Inside each wheel module of a laboratory robot, an upright plate holds the gearmotor in line with the axle and joins the module's housing to its frame. Taking the axle as datum, in mm: the gearhead has a 28 pilot and four M4 threads on a 35 circle at 45 degrees; the top plate's underside is 67 above, with M4 screws at -10, 10, 30 and 50 toward the chassis; the back plate lies against the edge 66 toward the chassis, with M4 screws 31 and 45 up; two 6 thick cover plates butt on the motor's side at ±25, each with M3 screws 10 below and 50 above. The motor reacts with up to 8 N m and sits on one face in left modules and on the other in right ones, four plates a year in all, and nothing may hang more than 35 below the axle.

Because the motor may sit on either face, I make every feature work from both sides. The 28 mm pilot bore goes right through, with a lead-in at each mouth, and the motor and cover screws have plain clearance holes. One part then serves all four corners.

It is milled from 6061, with the pilot bored, since that bore keeps the motor in line with the wheel shaft. The plate is 8 mm thick, which leaves 2 mm on each side of the M4 threads in its top and front edges. They are 9 mm deep.

At 8 N m each motor screw takes 8 / (4 x 0.0175) = 114 N, which friction under the heads can hold. The plate reaches 29 mm below the axle, leaving 15 mm of metal under the bore. Toward the chassis the lower corner is cut back to axle height, as nothing is fastened there.

The model, in build123d:

```python
"""Motor plate. The axle runs along x through y = -282, z = 60; +y points toward the chassis, z up, and x = 0 is the middle of the plate's thickness."""

from functools import cache
from math import cos, radians, sin
from build123d import *

X, Y, Z = Vector(1, 0, 0), Vector(0, 1, 0), Vector(0, 0, 1)
PITCH = {2: 0.4, 2.5: 0.45, 3: 0.5, 4: 0.7, 5: 0.8, 6: 1}
CLEAR = {2: 2.4, 2.5: 2.9, 3: 3.4, 4: 4.5, 5: 5.5, 6: 6.6}
LEAD_IN = 0.4
WALL = 6
WHEEL_R = 60
AXLE_Y = -282
CHEEK_T = 8
MODULE_TOP = 133
MODULE_T = 6
MODULE_BOTTOM = 31
MODULE_UNDER = MODULE_TOP - MODULE_T
MODULE_REAR = -311
MODULE_FRONT = -210
CHEEK_FRONT = MODULE_FRONT - WALL
TOP_SCREW_Y = [-292 + 20 * i for i in range(4)]
COVER_Y = (AXLE_Y - 25, AXLE_Y + 25)
COVER_END_SCREWS = [(y, z) for y in COVER_Y for z in (50, 110)]
GEARHEAD_PILOT = 28
GEARHEAD_PCD = 35
PIVOT_SCREW_Z = (91, 105)


def at(point, way):
    """A place at the point, with its z axis along the way."""
    return Location(Plane(Vector(point), z_dir=way))


def drill(points, way, d, depth, pointed=False):
    with Locations(*[at(p, way) for p in points]):
        Cylinder(d / 2, depth, align=(Align.CENTER, Align.CENTER, Align.MIN), mode=Mode.SUBTRACT)
        if pointed:
            with Locations((0, 0, depth)):
                Cone(d / 2, 0, 0.3 * d, align=(Align.CENTER, Align.CENTER, Align.MIN), mode=Mode.SUBTRACT)


def tap(points, way, d, depth):
    """A blind thread, with its tap drill three pitches deeper."""
    drill(points, way, d - PITCH[d], depth + 3 * PITCH[d], pointed=True)
    drill(points, way, d, depth)


def seat(point, way, d, depth, through=False, pointed=False):
    """A fitting bore, with a lead-in at each mouth."""
    drill([point], way, d, depth, pointed)
    with Locations(at(point, way), *[at(Vector(point) + way * depth, -way)] * through):
        Cone(d / 2 + LEAD_IN, d / 2, LEAD_IN, align=(Align.CENTER, Align.CENTER, Align.MIN), mode=Mode.SUBTRACT)


def outline(points, plane=Plane.XY):
    """A sketch through corners (u, v), or (u, v, radius) where they are rounded."""
    with BuildSketch(plane, mode=Mode.PRIVATE) as sketch:
        with BuildLine():
            Polyline(*[p[:2] for p in points], close=True)
        make_face()
        for u, v, r in (p for p in points if len(p) > 2):
            fillet(sketch.vertices().sort_by_distance((u, v, 0))[0], r)
    return sketch.sketch


def slab(points, plane, start, thickness, mode=Mode.ADD):
    extrude(outline(points, plane.offset(start)), amount=thickness, dir=plane.z_dir, mode=mode)


def ring_of(d, count, start=0):
    return [polar(d / 2, start + 360 * i / count) for i in range(count)]


def polar(r, angle):
    return r * cos(radians(angle)), r * sin(radians(angle))


def module_plate(lower_edge):
    """An upright plate of the module, tapped for the top and the back."""
    slab([(MODULE_REAR, MODULE_UNDER), *lower_edge, (CHEEK_FRONT, WHEEL_R), (CHEEK_FRONT, MODULE_UNDER)], Plane.YZ, -CHEEK_T / 2, CHEEK_T)
    tap([(0, y, MODULE_UNDER) for y in TOP_SCREW_Y], -Z, 4, 9)
    tap([(0, CHEEK_FRONT, z) for z in PIVOT_SCREW_Z], -Y, 4, 9)


@cache
def make_motor_plate():
    with BuildPart() as part:
        module_plate([(MODULE_REAR, MODULE_BOTTOM), (AXLE_Y + 30, MODULE_BOTTOM), (AXLE_Y + 48, WHEEL_R, 8)])
        seat((-CHEEK_T / 2, AXLE_Y, WHEEL_R), X, GEARHEAD_PILOT, CHEEK_T, through=True)
        drill([(-CHEEK_T / 2, AXLE_Y + y, WHEEL_R + z) for y, z in ring_of(GEARHEAD_PCD, 4, 45)], X, CLEAR[4], CHEEK_T)
        drill([(-CHEEK_T / 2, y, z) for y, z in COVER_END_SCREWS], X, CLEAR[3], CHEEK_T)
    return part.part


result = make_motor_plate()
```
